An internal gear is needed for the output of a small wheel drive, 800 a year. It sits in an aluminium shell and is driven by three pinions.

The pinions have 10 teeth of module 0.6, 20°, shifted +0.3, with tips 7.56 mm across. Their axes stand 17.1 mm from the gear's axis, and they turn 6.7 times for each turn of the gear. At starting each pushes with 60 N; contact pressure reaches about 1,000 MPa in normal running.

The shell's bore, from the gear's lower face up, is 48.3 mm across for 3.7 mm, then 48.5 mm, and ends at 5.5 mm. Six round pockets, 3.1 mm across on a 48 mm circle, are sunk 1.5 mm into its top face. The gear must not lean when it is fitted. Fixed posts stand inside it, out to a radius of 18.85 mm. Fitters need a timing mark. The teeth run in grease.

Ten teeth times 6.7 gives 67. The contact pressure calls for hardened steel, so I take 42CrMo4, turned, milled and broached, then hardened, with pilot and seat ground afterwards as one profile.

The tips are cut back to 39.7 mm. Under 39.55 mm they would touch the pinions below their base circles. This also leaves 1 mm to the posts.

Pressing over the full height could lean the teeth. So a 48 mm pilot guides the gear, and only a narrow 48.38 mm band grips, over 1 mm near mid-height, with 0.08 mm of interference. Six ears, 2.9 mm across and 1.5 mm deep, enter their pockets about 0.4 mm before the band grips, so the fitter can still turn the gear into line. They rest on the pocket floors and lock it against turning. A dimple on one ear is the timing mark.

The model, in FreeCAD:

```python
"""Ring gear."""

import math
import FreeCAD as App
import Part
from FreeCAD import Vector

MODULE = 0.6
PRESSURE_ANGLE = 20
RING_TEETH = 67
PINION_SHIFT = 0.3
RING_SHIFT = PINION_SHIFT
THINNING = 0.04  # off each tooth, half the backlash of a mesh
TOOTH_CHAMFER = 0.25  # the tooth ends fall by this from root to tip
LEAD_IN = 0.3
EDGE_BREAK = 0.2
RING_D, RING_W = 48.5, 5.5
RING_TIP_D = 39.7  # cut back, so that the tips meet the pinions above their base circles
RING_ROOT_R = MODULE * (RING_TEETH / 2 + 1.25 + RING_SHIFT)
RING_SEAT_D = 48.3
RING_PRESS = 0.08  # on the band under the ears, which grips the ring at its middle, so that the teeth stay upright
RING_PILOT_D, RING_PILOT_H = 48, 2.7  # under the band; it guides the ears into their pockets before the press grips
RING_RELIEF = 0.25  # off the diameter between the ears, which isn't ground
EARS, EAR_PCD, EAR_D = 6, 48, 2.9
EAR_FILLET = 0.8  # room for the end mill
EAR_H = 1.5  # the ears rest on the floors of their pockets
DIMPLE_D, DIMPLE_R = 0.8, 24.4
AXIS = Vector(0, 0, 1)


def polar(radius, angle, z=0):
    return Vector(radius * math.cos(math.radians(angle)), radius * math.sin(math.radians(angle)), z)


def flank(teeth, shift, inner, outer, thinning):
    """Points (radius, half the tooth's angle) up an involute flank; below the base circle it runs radially."""
    alpha = math.radians(PRESSURE_ANGLE)
    base = MODULE * teeth / 2 * math.cos(alpha)
    at_base = (math.pi / 2 + 2 * shift * math.tan(alpha) - thinning / MODULE) / teeth + math.tan(alpha) - alpha
    first, last = (math.sqrt(max((radius / base) ** 2 - 1, 0)) for radius in (inner, outer))
    rolls = [first + (last - first) * k / 5 for k in range(6)]
    points = [(base * math.hypot(1, roll), math.degrees(at_base - roll + math.atan(roll))) for roll in rolls]
    return [(inner, points[0][1]), *points] if inner < base else points


def gear_sketch(teeth, side, phase=0):
    """A toothed outline with that flank, and with a tooth at the phase angle."""
    (inner, foot), (outer, _) = side[0], side[-1]
    radial = side[1][1] == foot
    edges = []
    for k in range(teeth):
        middle, pitch = phase + k * 360 / teeth, 360 / teeth
        rise, fall = ([polar(radius, middle + way * half) for radius, half in side] for way in (-1, 1))
        flanks = []
        for points in (rise, fall):
            curve = Part.BSplineCurve()
            curve.interpolate(points[1:] if radial else points)
            foot_line = [Part.LineSegment(*points[:2]).toShape()] if radial else []
            flanks.append([*foot_line, curve.toShape()])
        edges += flanks[0]
        edges.append(Part.Arc(rise[-1], polar(outer, middle), fall[-1]).toShape())
        edges += reversed(flanks[1])
        edges.append(Part.Arc(fall[0], polar(inner, middle + pitch / 2), polar(inner, middle + pitch - foot)).toShape())
    return Part.Face(Part.Wire(edges))


def section_sketch(points):
    """Half a section through the axis, from points (radius, z)."""
    corners = [Vector(radius, 0, z) for radius, z in points]
    return Part.Face(Part.makePolygon(corners + corners[:1]))


def eared_sketch(diameter, ear, z):
    """The ring gear's keyed outline, with an ear on x."""
    radius, centre = diameter / 2, Vector(EAR_PCD / 2, 0, z)
    # the fillet's centre, from its distances to the axis and to the ear's centre
    reach, ear_reach = radius + EAR_FILLET, ear / 2 + EAR_FILLET
    angle = math.degrees(math.acos((reach ** 2 + centre.x ** 2 - ear_reach ** 2) / (2 * reach * centre.x)))
    corner = polar(reach, angle, z)
    to_rim = (Vector(0, 0, z) - corner).normalize()
    to_ear = (centre - corner).normalize()
    upper = [corner + way * EAR_FILLET for way in (to_ear, (to_ear + to_rim).normalize(), to_rim)]
    lower = [Vector(p.x, -p.y, p.z) for p in reversed(upper)]
    arcs = [
        Part.Arc(*lower),
        Part.Arc(lower[-1], centre + Vector(ear / 2, 0, 0), upper[0]),
        Part.Arc(*upper),
        Part.Arc(upper[-1], polar(radius, 180 / EARS, z), polar(radius, 360 / EARS - angle, z)),
    ]
    edges = [arc.toShape().rotated(Vector(), AXIS, k * 360 / EARS) for k in range(EARS) for arc in arcs]
    return Part.Face(Part.Wire(edges))


RING_BAND = [(RING_PILOT_D / 2, LEAD_IN), (RING_PILOT_D / 2, RING_PILOT_H - LEAD_IN),
             *(((RING_SEAT_D + RING_PRESS) / 2, z) for z in (RING_PILOT_H, RING_W - EAR_H))]  # pilot and band, as (radius, z)
RING_GAP_FLANK = flank(RING_TEETH, RING_SHIFT, RING_TIP_D / 2 - 0.05, RING_ROOT_R, -THINNING)

tip = RING_TIP_D / 2
band = section_sketch([(0, 0), (RING_PILOT_D / 2 - LEAD_IN, 0), *RING_BAND, (0, RING_W - EAR_H)])
bore = section_sketch([(0, 0), (RING_ROOT_R + 0.05, 0), (tip, TOOTH_CHAMFER), (tip, RING_W - TOOTH_CHAMFER),
                       (RING_ROOT_R + 0.05, RING_W), (0, RING_W)])
bore = bore.rotated(Vector(), AXIS, 180 / RING_TEETH)  # the seam falls in a gap, not on a tooth
ears = eared_sketch(RING_D - RING_RELIEF, EAR_D, RING_W - EAR_H)
gaps = gear_sketch(RING_TEETH, RING_GAP_FLANK, 180 / RING_TEETH)

ring = ears.extrude(Vector(0, 0, EAR_H))
ring = ring.makeChamfer(EDGE_BREAK, [e for e in ring.Edges if e.CenterOfMass.z > RING_W - 0.01])
ring = ring.fuse(band.revolve(Vector(), AXIS, 360)).removeSplitter()
ring = ring.cut(bore.revolve(Vector(), AXIS, 360))
ring = ring.cut(gaps.extrude(Vector(0, 0, RING_W)))
# timing mark
ring = ring.cut(Part.makeCone(0, DIMPLE_D / 2, DIMPLE_D / 2, Vector(DIMPLE_R, 0, RING_W - DIMPLE_D / 2)))

result = ring
Part.show(result)
```
